Design the tilting hand housing of a robot wrist that carries 500 kg. The origin is where the tilt axis Y crosses the tool axis X. On the left it bolts to a reducer case with a 236 mm spigot, its face at y = 98 and 16 M10 threads on a 266 mm circle, in two groups of 8 at 10° steps, whose middles lie 87° above and below +X. On the right a 65 × 90 × 13 bearing at y = -83 to -96 steadies it, with a 65 × 90 × 10 shaft seal inside it at y = -72 to -82. In front, at x = 196, it takes a reducer with a 200 mm spigot 20 long and 32 M8 screws on a 228 mm circle, in two groups of 16 at 9° steps, centred on +Z and -Z. A 60 mm sleeve parallel to Y enters at x = 128, from y = -66 to -46, its outer part 65 mm in diameter as far as y = -128, and a gear cover closes the right side at y = -128. Between the sides stands a fixed wrist head of 80 mm radius, from y = -66 to 66; the housing swings ±120° round it. Behind the head runs its neck, 65 mm in radius as far back as x = -165. A buffer above and one below, at x = -150 and 5.5 mm proud of the neck, meet the housing's cone just past the ends of the swing. To zero the tilt, an 8 mm gauge pin goes through a drill bush in the housing, 12 mm in the body, at x = -162 and z = 0, into a hole in the neck. The tilt torque peaks at 8 kN m. It holds oil, works in IP65 conditions, and 1,000 are made a year.

The two tilt supports must share one axis, square to the tool axis. One ductile iron casting, milled from three sides, keeps them so; a bolted fork would add joints in the load path.

The shape is a fork: a 22 mm ring on the left (20 mm under the screw heads, where it is spot-faced), a deep cheek on the right and a round barrel in front. The cheek's inner face lies at y = -69, 3 mm from the wrist head. The boss for the sleeve has a 42 mm radius, so it passes the head with 128 - 42 - 80 = 6 mm to spare. At the ends of the swing it clears the neck by 128 × sin 120° - 42 - 65 = 3.9 mm.

The barrel's radius is 124 mm. Round the 200 mm register this leaves a 24 mm wall, with 10 mm of metal inside the M8 threads and 6 mm outside. Even the full 8 kN m bends that section with only about 9 MPa.

A long pocket in the cheek, down to y = -100, removes metal behind the gears. The ring's screws sit midway between its 118 and 148 mm radii.

The model, in FreeCAD:

```python
"""Swivel housing. A5 is the tilt axis Y, A6 the tool axis X."""

import math
import FreeCAD as App
import Part
from FreeCAD import Vector

STOCK = 3       # on the machined faces of castings
LEAD = 0.8      # chamfer at the mouth of a seat
PITCH = {3: 0.5, 4: 0.7, 5: 0.8, 6: 1, 8: 1.25, 10: 1.5, 12: 1.75, 16: 2, 24: 3}
CLEAR = {3: 3.4, 4: 4.5, 5: 5.5, 6: 6.6, 8: 9, 10: 11, 12: 13.5, 16: 17.5, 24: 26}


def frame(origin, x_dir, z_dir):
    return App.Placement(origin, App.Rotation(x_dir, z_dir.cross(x_dir), z_dir, "ZXY"))


def on_x(x, y=0, z=0, way=1):
    return frame(Vector(x, y, z), Vector(0, -1, 0), Vector(way, 0, 0))


def on_y(y, x=0, z=0, way=1):
    return frame(Vector(x, y, z), Vector(1, 0, 0), Vector(0, way, 0))


def on_z(z, x=0, y=0, way=1):
    return frame(Vector(x, y, z), Vector(1, 0, 0), Vector(0, 0, way))


def polar(r, angle):
    return r * math.cos(math.radians(angle)), r * math.sin(math.radians(angle))


def ring_of(r, angles):
    return [polar(r, a) for a in angles]


def grouped(middles, count, step):
    return [m + step * (k - (count - 1) / 2) for m in middles for k in range(count)]


def corners(u, v):
    return [(u, v), (-u, v), (-u, -v), (u, -v)]


def turned(profile, plane):
    """Revolves a half section of (radius, height) points about the plane's normal; a third number rounds that corner."""
    half = outline(profile).rotated(Vector(0, 0, 0), Vector(1, 0, 0), 90)
    return half.revolve(Vector(0, 0, 0), Vector(0, 0, 1), 360).transformed(plane.toMatrix())


def outline(points, blend=0):
    """The face of a polygon; a third number, or blend, rounds a corner."""
    flat = [Vector(p[0], p[1], 0) for p in points]
    bends = []
    for k, p in enumerate(points):
        here = flat[k]
        radius = p[2] if len(p) > 2 else blend
        if not radius:
            bends.append((here, None, here))
            continue
        back = (flat[k - 1] - here).normalize()
        ahead = (flat[(k + 1) % len(flat)] - here).normalize()
        half = back.getAngle(ahead) / 2
        reach = radius / math.tan(half)
        middle = here + (back + ahead).normalize() * (radius / math.sin(half) - radius)
        bends.append((here + back * reach, middle, here + ahead * reach))
    edges = []
    for k, (start, middle, end) in enumerate(bends):
        edges.append(Part.makeLine(bends[k - 1][2], start))
        if middle is not None:
            edges.append(Part.Arc(start, middle, end).toShape())
    return Part.Face(Part.Wire(edges))


def prism(points, plane, height, blend=0):
    return outline(points, blend).extrude(Vector(0, 0, height)).transformed(plane.toMatrix())


def boss(d, plane, height):
    return Part.makeCylinder(d / 2, height).transformed(plane.toMatrix())


def holes(face, at, d, depth, tapped=False, through=False, pitch=0, spot=0, above=0, deep=0, point=140):
    """A pattern drilled into face, whose normal points out of the metal. Tapped: d and depth are the thread's.

    spot: a flat-bottomed counterbore of this diameter ends on the face
    above: and begins this far above it
    deep: the core hole runs on to this depth
    point: angle of the drill's point
    """
    lead = (pitch or PITCH[d]) if tapped else 0
    r, core = d / 2, (d - lead) / 2
    drilled = deep or depth + (0 if through else 3 * lead)
    side = [(spot / 2, above), (spot / 2, 0), (r, 0)] if spot else [(r, above)]
    side += [(r, -depth)]
    if drilled > depth:
        side += [(core, -depth), (core, -drilled)]
    tip = 0 if through else core / math.tan(math.radians(point / 2))
    profile = [(0, above), *side, (0, -drilled - tip)]
    return [turned(profile, face * App.Placement(Vector(x, y, 0), App.Rotation())) for x, y in at]


def seat(floor, d, height=STOCK + 1, fit=False):
    """A round face or bore, cut from height down to floor; fit: a close bore, with a lead-in at its mouth."""
    r, h = d / 2, height
    mouth = [(r, h - LEAD), (r + LEAD, h)] if fit else [(r, h)]
    return [turned([(0, 0), (r, 0), *mouth, (0, h)], floor)]


def flat_face(floor, width, length, height=STOCK + 1, corner=11):
    """A rectangle about the origin of floor that is faced off."""
    return [prism(corners(width / 2, length / 2), floor, height, corner)]


def machine(part, features):
    """Cuts a list of faces, seats and holes from the part."""
    tools = [tool for feature in features.values() for tool in feature]
    return part.cut(tools).removeSplitter()


ZERO_PIN = 8
ZERO_BUSH = (12, 13)


def bush_seat(face, deep):
    return holes(face, [(0, 0)], ZERO_BUSH[0], deep, through=True)


def datum_hole(face, above=0):
    return holes(face, [(0, 0)], ZERO_PIN, 9, above=above)


HEAD_HALF = 66
HUB_BEARING = (65, 90, 13)
CROSS_X = 128
CHEEK_Y = -128
CHEEK_HALF = 86
SLEEVE_D = 60
A5_RING = (78, 98)
A5_CASE_SCREWS = ring_of(133, grouped((87, -87), 8, 10))
SWIVEL_FRONT = 196
A6_CASE_SCREWS = ring_of(114, grouped((90, 270), 16, 9))
A5_ZERO_X = -162
COVER_SCREWS = [(x, s * z) for x, z in ((-10, 76), (62, 76), (134, 76), (190, 46)) for s in (1, -1)] + [(-62, 46), (-62, -46)]
CHEEK_FLOOR = -100
SWIVEL_CUTS = {
    "cover face": flat_face(on_y(CHEEK_Y, 64, 0, -1), 330, 196),
    "seat of the A5 support bearing": seat(on_y(-72, way=-1), HUB_BEARING[1], -72 - CHEEK_FLOOR + 1, fit=True),
    "way of the sleeve": seat(on_y(-HEAD_HALF, CROSS_X, 0, -1), HUB_BEARING[0] + 1, -HEAD_HALF - CHEEK_FLOOR + 2),
    "sleeve bore": seat(on_y(-40, CROSS_X, 0, -1), SLEEVE_D, HEAD_HALF - 40, fit=True),
    "cover threads": holes(on_y(CHEEK_Y, way=-1), COVER_SCREWS, 6, 14, tapped=True),
    "A5 case holes": holes(on_y(A5_RING[0], way=-1), A5_CASE_SCREWS, CLEAR[10], A5_RING[1] - A5_RING[0], through=True, spot=18, above=4),
    "A5 face": seat(on_y(A5_RING[1]), 300, 18),
    "register of the A5 case": seat(on_y(70), 236, A5_RING[1] - 70, fit=True),
    "A6 face": seat(on_x(SWIVEL_FRONT), 252, 22),
    "register of the A6 case": seat(on_x(SWIVEL_FRONT - 22), 200, 22, fit=True),
    "oil port": holes(on_y(124, 175), [(0, 0)], 18, 15, tapped=True, through=True, pitch=1.5, deep=36),
    "A6 threads": holes(on_x(SWIVEL_FRONT), A6_CASE_SCREWS, 8, 16, tapped=True),
}
SWIVEL_JIG = {
    "A5 bush": bush_seat(on_y(A5_RING[1] - 2, A5_ZERO_X), A5_RING[1] - A5_RING[0]),
    "A6 datum": datum_hole(on_z(-123, 168, 0, -1), 2),  # for a gauge that is pinned to the tool flange
}

CHEEK_OUTLINE = [(-82, -CHEEK_HALF, 62), (174, -CHEEK_HALF, 50), (214, -44, 20), (214, 44, 20), (174, CHEEK_HALF, 50), (-82, CHEEK_HALF, 62)]


def slot(r, z):
    u = (CROSS_X - 22) / 2
    a, b, c, d = Vector(-u, -r, z), Vector(u, -r, z), Vector(u, r, z), Vector(-u, r, z)
    return Part.Wire([
        Part.makeLine(a, b),
        Part.Arc(b, Vector(u + r, 0, z), c).toShape(),
        Part.makeLine(c, d),
        Part.Arc(d, Vector(-u - r, 0, z), a).toShape(),
    ])


def swivel_casting():
    barrel = turned([(0, 102), (34, 102), (118, 154), (123, 164), (124, SWIVEL_FRONT + STOCK), (0, SWIVEL_FRONT + STOCK)], on_x(0))
    cheek = prism(CHEEK_OUTLINE, on_y(-HEAD_HALF - 3, way=-1), -CHEEK_Y - HEAD_HALF - 3 + STOCK)
    column = turned([(0, -80), (42, -80), (42, 44, 14), (0, 44)], on_y(0, CROSS_X))
    ring = turned([(115, A5_RING[0] - 2), (148, A5_RING[0] - 2), (148, A5_RING[1] + STOCK), (115, A5_RING[1] + STOCK)], on_y(0))
    ear = prism([(-140, -24), (A5_ZERO_X - 12, -12, 6), (A5_ZERO_X - 12, 12, 6), (-140, 24)], on_y(A5_RING[0] - 2), A5_RING[1] - A5_RING[0])  # ear of the A5 zeroing bush
    # gusset between the ring and the barrel
    gusset = prism([(96, -88), (182, -64), (182, 64), (96, 88)], on_y(70), A5_RING[1] - 70 + 1)
    gusset = gusset.cut(boss(240, on_y(70), A5_RING[1] - 70 + 1))
    swivel = barrel.fuse([cheek, column, ring, ear, gusset]).removeSplitter()

    room = turned([(0, 116), (26, 116), (90, 156, 8), (91, SWIVEL_FRONT - 19), (97, SWIVEL_FRONT - 19), (97, 230), (0, 230)], on_x(0))
    room = room.cut(boss(82, on_y(-43, CROSS_X, 0, -1), 70))
    room = room.fuse(boss(58, on_y(-41, CROSS_X), 70)).removeSplitter()
    swivel = swivel.cut(room)
    swivel = swivel.cut(boss(250, on_x(SWIVEL_FRONT + STOCK + 0.5), 30))

    pocket = Part.makeLoft([slot(58, 0), slot(58 + 40 * math.tan(math.radians(2)), 40)], True, True)
    swivel = swivel.cut(pocket.transformed(on_y(CHEEK_FLOOR, CROSS_X / 2 - 4, 0, -1).toMatrix()))
    swivel = swivel.cut(boss(70, on_y(-110), 50))
    swivel = swivel.cut(boss(54, on_y(-110, CROSS_X), 75))
    return swivel.removeSplitter()


result = machine(swivel_casting(), {**SWIVEL_CUTS, **SWIVEL_JIG})
Part.show(result)
```
